A disc brush, 430 mm across, turns at 150 rpm under a round steel pan and throws water outward. Design what closes the gap between pan and floor.

Heights are from the floor, with a new brush. The pan's upright rim is 444 mm across outside, and is straight from 26 mm up to 56 mm. It has six 4.5 mm holes at 42 mm height, at 4, 74, 145, 215, 286 and 356 degrees from the rear. A steel band, from 33 to 51 mm high, will clamp your part against the rim with M4 screws through those holes.

As the bristles wear, the pan sinks by up to 21 mm, and the part must neither lift the brush nor jam. It meets detergent and grit. We build 200 machines a year.

Water leaves the brush's edge at about 3.4 m/s, so a soft curtain is enough. I take 2 mm EPDM, which stands up to water and detergent, cut as a flat strip and laid round the pan. No mould is needed.

The strip reaches from 3 to 54 mm above the floor. When the pan has sunk 21 mm, 18 mm of the curtain must go somewhere. A closed hoop would buckle and carry part of the deck's weight. So 48 slits, 2 mm wide, cut the lower edge into tongues about 27 mm wide, which fold aside one by one. The slits end at 30 mm: above the lower edge of the pan's rim, so the tongues bend freely, but 3 mm below the clamping band, which keeps the upper part whole.

The ends leave a gap of about 8 mm at the rear, so a strip cut slightly long still fits. The outermost screws sit close to both ends and hold them down.

The model, in CadQuery:

```python
"""Splash skirt."""

import math
import cadquery as cq


def sind(angle):
    return math.sin(math.radians(angle))


def cosd(angle):
    return math.cos(math.radians(angle))


def tand(angle):
    return math.tan(math.radians(angle))


CLEAR = {3: 3.4, 4: 4.5, 5: 5.5, 6: 6.6, 8: 9}
PAN_R = 222
SKIRT_T = 2
SKIRT_Z0 = 3
SKIRT_Z1 = 54
SKIRT_STRAP_Z = 42
SKIRT_SLITS, SLIT_W, SLIT_Z = 48, 2, 30  # a fringe, which folds aside as the bristles wear
SKIRT_SCREW_ANGLES = (4, 74, 145, 215, 286, 356)  # from the joint at the back


def skirt_seats(radius, z):
    return [
        cq.Plane(origin=(radius * sind(a), radius * cosd(a), z), xDir=(0, 0, 1), normal=(sind(a), cosd(a), 0))
        for a in SKIRT_SCREW_ANGLES
    ]


def hoop(radius, thickness, z0, z1):
    """A strip round the pan, its ends 2 degrees apart at the back."""
    joint = (
        cq.Workplane("XY", origin=(0, 0, z0))
        .polyline([(0, 0), (300 * tand(1), 300), (-300 * tand(1), 300)])
        .close()
        .extrude(z1 - z0)
    )
    strip = (
        cq.Workplane("XY", origin=(0, 0, z0))
        .circle(radius + thickness)
        .circle(radius)
        .extrude(z1 - z0)
        .cut(joint)
    )
    for plane in skirt_seats(radius + thickness, SKIRT_STRAP_Z):
        strip = strip.cut(cq.Workplane(plane).circle(CLEAR[4] / 2).extrude(thickness + 1, both=True))
    return strip


slits = (
    cq.Workplane("XY")
    .polarArray(PAN_R, 180 / SKIRT_SLITS, 360, SKIRT_SLITS)
    .rect(4 * SKIRT_T, SLIT_W)
    .extrude(SLIT_Z)
)
skirt = hoop(PAN_R, SKIRT_T, SKIRT_Z0, SKIRT_Z1).cut(slits)

result = skirt
```
